Open light beams run above the optical deck of a measuring instrument, next to a bay with fans and vents. A removable cover must keep stray light off them.

1. The deck is 374 mm wide and 8 mm thick. Each side edge has M3 threads at mid-thickness, 34, 204 and 374 mm behind the front frame's inner face.
2. A rear wall stands 402 mm behind that face. Frame and wall both carry 3 mm foam, which seals when squeezed to 2 mm.
3. Equipment rises to 163 mm above the deck's top face.
4. A rail overhangs the first 25 mm, with its underside 171 mm above the deck. The cover is fitted before the rear wall.
5. The outer case leaves 7.5 mm beside the deck.

There is no load but its own weight. Inside surfaces must not reflect. 600 a year.

Frame and rear wall already close the ends, so the part needs only a roof and two sides: one sheet with two bends. Open ends also let it come down behind the rail and slide forward under it.

I use 1.5 mm aluminium, laser-cut, bent and anodised black. It weighs 736 x 398 x 1.5 mm x 2.7 g/cm³ = 1.2 kg.

The length is 398 mm, so each end edge stands 2 mm from its neighbour and presses into the foam without a flange. The roof's top is 170 mm above the deck, 1 mm under the rail, and its inner face clears the equipment by 5.5 mm. The sides fit outside the deck's edges and reach 4 mm below its underside, so light has no straight path over the edge. Three 3.4 mm holes in each side meet the deck's threads, 8 mm from the lower edge and far from the bends.

The model, in build123d:

```python
"""Hood, drawn in its place in the instrument: x points to the rear, z up. The front frame's inner face is at x = -14, the deck's top face at z = 142."""

from functools import cache
from build123d import *

LENGTH, HALF, BOTTOM, TOP = 540, 196, 28.5, 325
SKIN, FLANGE, PANEL = 1.5, 18, 1
REAR = LENGTH - SKIN  # outer face of the rear panel
FAN = (-125, 243)
COOLER = (-123, 82)
INLET = (134, 58)
GAS = (172, 107)
PLUG = (-5, 88)
COOLER_EARS, FAN_HOLES = [(22, 32), (-23, -35)], 82.5
PLATE, BASE_Z, DECK_Z, FRAME_X, PARTITION_X, BRIDGE_X = 8, 30, 134, -22, 312, 330
FLOOR, DECK, INSIDE = BASE_Z + PLATE, DECK_Z + PLATE, FRAME_X + PLATE
SIDES = (134, -153)
DECK_HALF = 187
FRAME_TOP = 321
BASE_END = 528
HOOD_TOP = 312
HOOD_WALL_X = 388
HOOD_WALL = 2
READ_X, READ_Y = 100, -15  # the optical axis
BUSH_HEIGHT = 15
STAGE_RODS, CARRIAGE_X, CARRIAGE_Z, STAGE_SCREW = (90, -120), 238, 80, (-60, 60.5)
CARRIAGE_TOP = CARRIAGE_Z + PLATE
RAIL_X = 217
CROSS_SCREW = (256, 107)
CROSS_MOTOR_Y = -20
GUIDE_HEIGHT = 13
CARRIER_Z = CARRIAGE_TOP + GUIDE_HEIGHT
CARRIER_HALF = 72
CARRIER_THICK = 9
PUSHER_Y = -62.6
RUNNER = 4
DOOR_HALF = 130
NOTCHES = (113.25, -113.25, 86)
STRIP_GAP = 2
HEATER_GAP = 5
HEATER = (216, 250)
PAN_DEPTH = 3
DRAWER_X, DRAWER_Z, DRAWER_RODS, DRAWER_BUSH_X, DRAWER_SCREW = -36, 164, (62, -162), 171, (-162, 222)
DRAWER_TOP = DRAWER_Z + PLATE
BACK_X = 170
SLOT_PITCH = 30
SLOT_Y = -59
CLIP_SPAN = 69
LINK_Y = -95
SLOTS = [READ_X - SLOT_PITCH * k for k in (4, 3, 2, 1)]
LANDS = [x + SLOT_PITCH / 2 for x in SLOTS[::2]]
SHUTTER_RODS, SHUTTER_Z, SHUTTER_THICK, SHUTTER_SPRING, SLEEVE_END = (-48, -118), 153, 3, 215, 28
SILL_Z = 151
LIFT = (45, 100)
COLUMN_Y = 130
BRACKET = 3
ARM_Z = 146
LIFT_GUIDE_Z = 174.5
LIFT_MOTOR_Z = 215
PORT_Z = 255
GALLOWS_Z = 300
BARREL_FLANGE = 3
DETECTOR_HEIGHT = 10
MONO, MONO_WALL, MONO_FLOOR, LID, BEAM, SLIT_Y, WHEEL_R, GRATING_X = (150, 96, 52), 6, 4, 2, 28, 28, 18, 44
MODULES = (90, 110)
MONOS = [Pos(228, 135, DECK), Pos(456, -36, DECK) * Rot(0, 0, -90)]  # excitation, emission
GRATING_ANGLE = 20  # 1200 lines a mm: 230 to 1000 nm between 8 and 38 degrees, counted from the zero order
BOARD_X = 474
BOARD_Y = 20
BOARD_Z = 247
TRAY_LEG = 108
BOARD_HOLES = [(x, y) for x in (-54, 54) for y in (-77, 0, 77)]
SUPPLY = (420, 90)
REFERENCE = (480, 160, DECK)
UP, DOWN, FRONT, BACK, LEFT, RIGHT = (0, 0, 1), (0, 0, -1), (-1, 0, 0), (1, 0, 0), (0, 1, 0), (0, -1, 0)
ON = (Align.CENTER, Align.CENTER, Align.MIN)
CUT = Mode.SUBTRACT


def facing(way, *points):
    """Places whose z points that way."""
    return [Plane(p, x_dir=(0, 1, 0) if way[0] else (1, 0, 0), z_dir=way).location for p in points]


def grid(places, a, b=0):
    """Two or four places at centres a x b about each given one."""
    return [p * Pos(x, y) for p in places for x in sorted({-a / 2, a / 2}) for y in sorted({-b / 2, b / 2})]


def on_monos(places):
    return [m * p for m in MONOS for p in places]


STAGE_MOTOR, DRAWER_MOTOR = facing(FRONT, (PARTITION_X + PLATE, *STAGE_SCREW), (BRIDGE_X + PLATE, *DRAWER_SCREW))
STAGE_NUT, DRAWER_NUT = facing(BACK, (CARRIAGE_X + PLATE / 2, *STAGE_SCREW), (BACK_X + PLATE, *DRAWER_SCREW))
CROSS_MOTOR, = facing(LEFT, (CROSS_SCREW[0], CROSS_MOTOR_Y, CROSS_SCREW[1]))
CROSS_NUT, = facing(RIGHT, (CROSS_SCREW[0], READ_Y + CARRIER_HALF, CROSS_SCREW[1]))
LIFT_MOTOR, = facing(DOWN, (*LIFT, LIFT_MOTOR_Z))
LIFT_NUT = Pos(*LIFT, ARM_Z + BRACKET)
STAGE_BUSHES = facing(DOWN, *[(CARRIAGE_X, y, CARRIAGE_Z) for y in STAGE_RODS])
DRAWER_BUSHES = facing(UP, *[(DRAWER_BUSH_X, y, DRAWER_TOP) for y in DRAWER_RODS])
STAGE_ROD_Z, DRAWER_ROD_Z = CARRIAGE_Z - BUSH_HEIGHT, DRAWER_TOP + BUSH_HEIGHT
CROSS_GUIDE = Pos(RAIL_X, READ_Y, CARRIAGE_TOP) * Rot(0, 0, 90)
LIFT_GUIDE = Plane((LIFT[0], COLUMN_Y, LIFT_GUIDE_Z), x_dir=UP, z_dir=RIGHT).location
CARRIER = Pos(READ_X, READ_Y, CARRIER_Z)
ROD_ENDS = [*facing(FRONT, *[(FRAME_X, y, STAGE_ROD_Z) for y in STAGE_RODS], *[(FRAME_X, y, DRAWER_ROD_Z) for y in DRAWER_RODS]),
            *facing(BACK, *[(PARTITION_X + PLATE, y, STAGE_ROD_Z) for y in STAGE_RODS], *[(BRIDGE_X + PLATE, y, DRAWER_ROD_Z) for y in DRAWER_RODS])]  # in reamed seats
BARREL, CONDENSER, COLLIMATOR = [Pos(READ_X, READ_Y, z) for z in (ARM_Z + BRACKET, FLOOR + DETECTOR_HEIGHT, GALLOWS_Z + BRACKET)]
HEATERS = [*facing(UP, (READ_X, READ_Y, DECK_Z - HEATER_GAP)), *facing(DOWN, (READ_X, READ_Y, FLOOR + HEATER_GAP))]
HEATER_POSTS = grid([HEATERS[0], HEATERS[1] * Pos(0, 0, -PAN_DEPTH)], HEATER[0] - 16, HEATER[1] - 16)
BOARD = Pos(BOARD_X, BOARD_Y, BOARD_Z)
SLITS = [Plane((0, y, BEAM), x_dir=UP, z_dir=FRONT).location for y in (-SLIT_Y, SLIT_Y)]  # fibre side, lamp or tube side
WHEEL = Plane((0, WHEEL_R - SLIT_Y, BEAM), x_dir=UP, z_dir=BACK).location
GRATING, = facing(DOWN, (GRATING_X, 0, MONO[2] + LID))
COUNTER, = facing(LEFT, (READ_X, COLUMN_Y + BRACKET, PORT_Z))
FAN_SEAT, COOLER_SEAT, INLET_SEAT, GAS_SEAT, PLUG_SEAT = facing(BACK, *[(REAR, *p) for p in (FAN, COOLER, INLET, GAS, PLUG)])
EARTH_STUD, = facing(FRONT, (REAR, 15, 55))  # its head lies flush
EARTHS = [Pos(505, 60, FLOOR), Pos(505, 35, FLOOR), EARTH_STUD * Pos(0, 0, PANEL)]  # inlet's earth, bonding point, rear panel
HINGES = [(FRAME_X, s * (DOOR_HALF + 5.3)) for s in (1, -1)]
WALL_TIES = [(x, y) for x in (5, 215) for y in SIDES] + [(PARTITION_X + PLATE / 2, y) for y in (-100, 60)]
COVER_EDGE = FLANGE / 2 + 1
HEMS = facing(DOWN, *[(x, s * (HALF - COVER_EDGE - 0.5), BOTTOM) for x in (25, 280) for s in (-1, 1)])  # toothed washers earth the outer case here
SUPPLY_FEET = grid(facing(DOWN, (*SUPPLY, BASE_Z)), 0, 78)
RETAINERS = [(x, SLOT_Y + s * (CLIP_SPAN + 4)) for x in LANDS for s in (-1, 1)]
LIFT_RAIL_HOLES = (-12.5, 12.5)
KEEPER_HOLES = [(x, PUSHER_Y + 8) for x in (68, 116)]
LID_HOLES = [(x, s * (MONO[1] - MONO_WALL) / 2) for x in (20, MONO[0] - 20) for s in (-1, 1)]
MONO_HOLES = [(75, -24), (75, 24), (114, 0)]
MIRROR_HOLES = facing(BACK, *[(MONO[0], y, BEAM + z) for y, z in ((0, -2), (-24, -9), (24, -9), (0, 10))])
SLIT_HOLES, WHEEL_HOLES, GRATING_HOLES = grid(SLITS, 16), grid([WHEEL * Rot(180, 0, 0)], 32), grid([GRATING], 23, 23)
SCREWS = {
    "Base screw": ("ISO4762 M4x16", facing(DOWN, *[(*p, BASE_Z) for p in WALL_TIES])),
    "Sill screw": ("ISO4762 M4x16", facing(DOWN, *[(FRAME_X + PLATE / 2, y, BASE_Z) for y in (-120, 120)])),
    "Deck screw": ("ISO4762 M4x16", facing(UP, *[(*p, DECK) for p in WALL_TIES])),
    "Frame screw": ("ISO4762 M4x16", facing(FRONT, *[(FRAME_X, y, DECK_Z + PLATE / 2) for y in (-112, 112)])),
    "Bridge screw": ("ISO4762 M4x16", facing(DOWN, *[(BRIDGE_X + PLATE / 2, y, DECK_Z) for y in (-160, 50)])),
    "Rod screw": ("ISO4762 M5x10", [p * Pos(0, 0, 1.2) for p in ROD_ENDS]),
    "Rail screw": ("ISO4762 M4x16", facing(FRONT, *[(FRAME_X, y, FRAME_TOP - PLATE / 2) for y in (-120, -40, 40, 120)])),
    "Collar screw": ("ISO4762 M3x16", facing(BACK, *[(INSIDE, *p) for p in ((-100, SILL_Z), (-22, SILL_Z), (48.5, 268), (-128, 279.5))])),
    "Hood screw": ("ISO7380 M3x8", [facing(way, (x, way[1] * (DECK_HALF + SKIN), DECK_Z + PLATE / 2))[0] for way in (LEFT, RIGHT) for x in (20, 190, 360)]),
    "Hood wall screw": ("ISO7380 M4x8", facing(UP, *[(HOOD_WALL_X + 12, y, DECK + HOOD_WALL) for y in (-150, 0, 150)])),
    "Stage bush screw": ("ISO7380 M5x16", grid([p * Pos(0, 0, -PLATE) * Rot(180, 0, 0) for p in STAGE_BUSHES], 50, 30.5)),
    "Drawer bush screw": ("ISO7380 M5x16", grid([p * Pos(0, 0, -PLATE) * Rot(180, 0, 0) for p in DRAWER_BUSHES], 50, 30.5)),
    "Stage motor screw": ("ISO4762 M3x12", grid([STAGE_MOTOR * Pos(0, 0, PLATE)], 31, 31)),  # NEMA 17
    "Drawer motor screw": ("ISO4762 M3x12", grid([DRAWER_MOTOR * Pos(0, 0, PLATE)], 31, 31)),
    "Cross motor screw": ("ISO4762 M2.5x12", grid([CROSS_MOTOR * Pos(0, 0, PLATE)], 23, 23)),  # NEMA 11
    "Lift motor screw": ("ISO4762 M2.5x6", grid([LIFT_MOTOR * Pos(0, 0, BRACKET)], 23, 23)),
    "Stage nut screw": ("ISO7380 M3x10", grid([STAGE_NUT * Pos(0, 0, 3.5)], 16)),
    "Drawer nut screw": ("ISO7380 M3x10", grid([DRAWER_NUT * Pos(0, 0, 3.5)], 16)),
    "Cross nut screw": ("ISO7380 M3x10", grid([CROSS_NUT * Pos(0, 0, 3)], 14)),
    "Lift nut screw": ("ISO7380 M3x6", grid([LIFT_NUT * Pos(0, 0, 3)], 14)),
    "Nut block screw": ("ISO7380 M4x16", grid(facing(UP, (CARRIAGE_X, STAGE_SCREW[0], CARRIAGE_TOP)), 0, 20)),
    "Motor plate screw": ("ISO7380 M3x12", grid(facing(DOWN, (CROSS_SCREW[0], CROSS_MOTOR_Y + PLATE / 2, CARRIAGE_Z)), 15)),
    "Cross link screw": ("ISO7380 M3x16", grid(facing(LEFT, (RAIL_X + 1, READ_Y + CARRIER_HALF + PLATE, CARRIER_Z + CARRIER_THICK / 2)), 16)),
    "Cross rail screw": ("ISO4762 M3x8", [CROSS_GUIDE * Pos(x, 0, 3.5) for x in (-75, -50, 50, 75)]),
    "Lift rail screw": ("ISO4762 M4x8", [LIFT_GUIDE * Pos(x, 0, -BRACKET) * Rot(180, 0, 0) for x in LIFT_RAIL_HOLES]),
    "Carrier screw": ("ISO7380 M3x12", grid([CROSS_GUIDE * Pos(0, 0, GUIDE_HEIGHT + CARRIER_THICK)], 20, 20)),
    "Arm screw": ("ISO7380 M3x6", grid([LIFT_GUIDE * Pos(0, 0, GUIDE_HEIGHT + BRACKET)], 20, 20)),
    "Keeper screw": ("ISO7380 M3x8", [CARRIER * Pos(*p, CARRIER_THICK + 1) for p in KEEPER_HOLES]),
    "Runner screw": ("ISO7380 M3x10", [CARRIER * p for p in facing(LEFT, *[(x, CARRIER_HALF + RUNNER, 5.5) for x in (-30, 60)])]),
    "Head screw": ("ISO7380 M3x6", grid([BARREL * Pos(0, 0, BARREL_FLANGE)], 28)),
    "Collimator screw": ("ISO7380 M3x10", [COLLIMATOR]),  # draws it against three set screws, which aim it
    "Aiming screw": ("ISO4026 M3x5", [COLLIMATOR * Rot(0, 0, a) * Pos(0, 9, 0.5) for a in (0, 120, 240)]),
    "Condenser screw": ("ISO7380 M3x8", grid([CONDENSER * Pos(0, 0, BARREL_FLANGE)], 32)),
    "Detector screw": ("ISO4762 M4x16", grid(facing(DOWN, (READ_X, READ_Y, BASE_Z)), 0, 30)),
    "Upper heater screw": ("ISO7380 M3x12", [p * Pos(0, 0, HEATER_GAP + PLATE) for p in HEATER_POSTS[:4]]),
    "Lower heater screw": ("ISO7380 M3x12", [p * Pos(0, 0, PAN_DEPTH + HEATER_GAP + PLATE) for p in HEATER_POSTS[4:]]),
    "Column screw": ("ISO4762 M4x10", facing(UP, *[(x, COLUMN_Y + 17, DECK + BRACKET) for x in (35, 95)])),
    "Counter screw": ("ISO4762 M3x8", grid([COUNTER * Pos(0, 0, -BRACKET) * Rot(180, 0, 0)], 28)),
    "Back screw": ("ISO7380 M4x16", facing(DOWN, *[(BACK_X + PLATE / 2, y, DRAWER_Z) for y in (-128, -80, 20)])),
    "Retainer screw": ("ISO7380 M3x8", facing(UP, *[(*p, DRAWER_TOP + 0.8) for p in RETAINERS])),
    "Slot board screw": ("ISO7380 M3x5", facing(UP, *[(x, LINK_Y, DRAWER_TOP - 2.4) for x in (*LANDS, READ_X - SLOT_PITCH / 2)])),
    "Shutter screw": ("ISO7380 M4x10", facing(FRONT, *[(DRAWER_X - SHUTTER_THICK, y, SHUTTER_Z) for y in SHUTTER_RODS])),
    "Spring screw": ("ISO7380 M4x8", facing(BACK, *[(SLEEVE_END + SHUTTER_SPRING + 1, y, SHUTTER_Z) for y in SHUTTER_RODS])),
    "Hinge screw": ("ISO10642 M3x14", facing(BACK, *[(INSIDE, y, z) for _, y in HINGES for z in (106, 122)])),
    "Door stop screw": ("ISO4762 M3x6", facing(FRONT, *[(FRAME_X, y, 122) for y in NOTCHES[:2]])),
    "Box screw": ("ISO4762 M4x10", on_monos([Pos(*p, MONO_FLOOR) for p in MONO_HOLES])),
    "Lid screw": ("ISO7380 M3x8", on_monos([Pos(*p, MONO[2] + LID) for p in LID_HOLES])),
    "Fibre screw": ("ISO7380 M3x8", on_monos([p * Pos(0, 0, 2.3) for p in SLIT_HOLES[:2]])),
    "Slit screw": ("ISO7380 M3x6", on_monos([p * Pos(0, 0, 0.3) for p in SLIT_HOLES[2:]])),
    "Wheel motor screw": ("ISO7380 M3x6", on_monos([p * Pos(0, 0, 1) for p in WHEEL_HOLES])),
    "Grating motor screw": ("ISO4762 M2.5x6", on_monos([p * Pos(0, 0, LID) for p in GRATING_HOLES])),
    "Holder set screw": ("ISO4026 M3x5", on_monos([GRATING * Rot(0, 0, GRATING_ANGLE) * p for p in facing(BACK, (7.5, 0, 10.5))])),
    "Wheel set screw": ("ISO4026 M3x4", on_monos([WHEEL * p for p in facing(BACK, (4.5, 0, 13.5))])),
    "Mirror screw": ("ISO4762 M3x14", on_monos(MIRROR_HOLES[:1])),  # draws the mirror against three set screws, which tip, tilt and focus it
    "Focus screw": ("ISO4026 M3x8", on_monos(MIRROR_HOLES[1:])),
    "Module screw": ("ISO4762 M4x10", grid([m * Pos(-length - 6, SLIT_Y, 4) for m, length in zip(MONOS, MODULES)], 0, 24)),
    "Reference screw": ("ISO4762 M4x16", grid(facing(DOWN, (*REFERENCE[:2], DECK_Z)), 0, 24)),
    "Supply screw": ("ISO4762 M3x20", [p * Pos(0, 0, 0.8) for p in SUPPLY_FEET]),
    "Earth screw": ("ISO4762 M4x8", [p * Pos(0, 0, 1.3) for p in EARTHS[:2]]),
    "Tray screw": ("ISO4762 M4x8", facing(UP, *[(x, TRAY_LEG + 11, DECK + SKIN) for x in (465, 498)])),
    "Board screw": ("ISO7380 M3x6", [BOARD * Pos(*p, 1.6) for p in BOARD_HOLES]),
    "Fascia screw": ("TAPPING 3.5x14", facing(BACK, *[(INSIDE, s * y, z) for y, z in ((168, 78), (180, 265)) for s in (-1, 1)])),
    "Brow screw": ("TAPPING 3.5x19", facing(BACK, *[(INSIDE, y, 303) for y in (-165, 165)])),
    "Cap screw": ("TAPPING 3.5x19", facing(BACK, *[(INSIDE, y, 303) for y in (-140, 140)])),
    "Pod screw": ("TAPPING 3.5x19", facing(BACK, (INSIDE, 88, 272), (INSIDE, 155, 268))),
    "Panel screw": ("ISO7045 M3x5", facing(BACK, *[(REAR, y, z) for y in (-54, 48.5) for z in (247, 272)])),
    "Flange screw": ("ISO7045 M4x8", facing(DOWN, *[(BASE_END - 8, y, BASE_Z - PANEL) for y in (-125, -15, 95)])),
    "Fan screw": ("ISO4762 M4x35", grid([FAN_SEAT * Pos(0, 0, -26) * Rot(180, 0, 0)], FAN_HOLES, FAN_HOLES)),
    "Cooler screw": ("ISO7380 M3x8", [COOLER_SEAT * Pos(*p) for p in COOLER_EARS]),
    "Inlet screw": ("ISO7380 M3x8", grid([INLET_SEAT * Pos(0, 0, 4)], 0, 40)),
    "Cover screw": ("ISO7045 M4x6", facing(BACK, *[(LENGTH, y, TOP - COVER_EDGE) for y in (-150, 0, 150)], *[(LENGTH, s * (HALF - COVER_EDGE), z) for s in (-1, 1) for z in (62, 205)])),
    "Hem screw": ("ISO7380 M4x8", [p * Pos(0, 0, 0.5) for p in HEMS]),
}
CLEARANCE = {2.5: 2.9, 3: 3.4, 3.5: 3.9, 4: 4.5, 5: 5.5}


def sized(name):
    """Diameter and length of that screw."""
    return map(float, SCREWS[name][0].split()[1].lstrip("M").split("x"))


def heads(name):
    return SCREWS[name][1]


def round_bar(d, z0, z1, places=(Pos(),), mode=Mode.ADD):
    with Locations(*[p * Pos(0, 0, z0) for p in places]):
        Cylinder(d / 2, z1 - z0, align=ON, mode=mode)


def bore(d, z0, z1, places=(Pos(),)):
    round_bar(d, z0, z1, places, CUT)


def clear(*names):
    """Clearance holes for these screws."""
    for name in names:
        d, length = sized(name)
        bore(CLEARANCE[d], -length, 0, heads(name))


@cache
def folded(points, thick):
    """Section of a sheet folded square along this centre line, with an inside radius of one thickness."""
    line = [Vector(p) for p in points]
    sides = [(b - a).normalized().rotate(Axis.Z, 90) * thick / 2 for a, b in zip(line, line[1:])]
    shifts = [sides[0], *(a + b for a, b in zip(sides, sides[1:])), sides[-1]]
    with BuildSketch() as section:
        Polygon(*[p - s for p, s in zip(line, shifts)], *[p + s for p, s in zip(line, shifts)][::-1], align=None)
        for p, s, a, b in zip(line[1:], shifts[1:], sides, sides[1:]):
            inward = s if a.cross(b).Z > 0 else -s
            fillet(section.vertices().sort_by_distance(p - inward)[0], 2 * thick)
            fillet(section.vertices().sort_by_distance(p + inward)[0], thick)
    return section.sketch


y, top, low = DECK_HALF + SKIN / 2, HOOD_TOP - SKIN / 2, DECK_Z - 4
with BuildPart() as hood:
    extrude(Plane.YZ.offset(INSIDE + STRIP_GAP) * folded(((-y, low), (-y, top), (y, top), (y, low)), SKIN), HOOD_WALL_X - INSIDE - 2 * STRIP_GAP, dir=BACK)
    clear("Hood screw")

result = hood.part
```
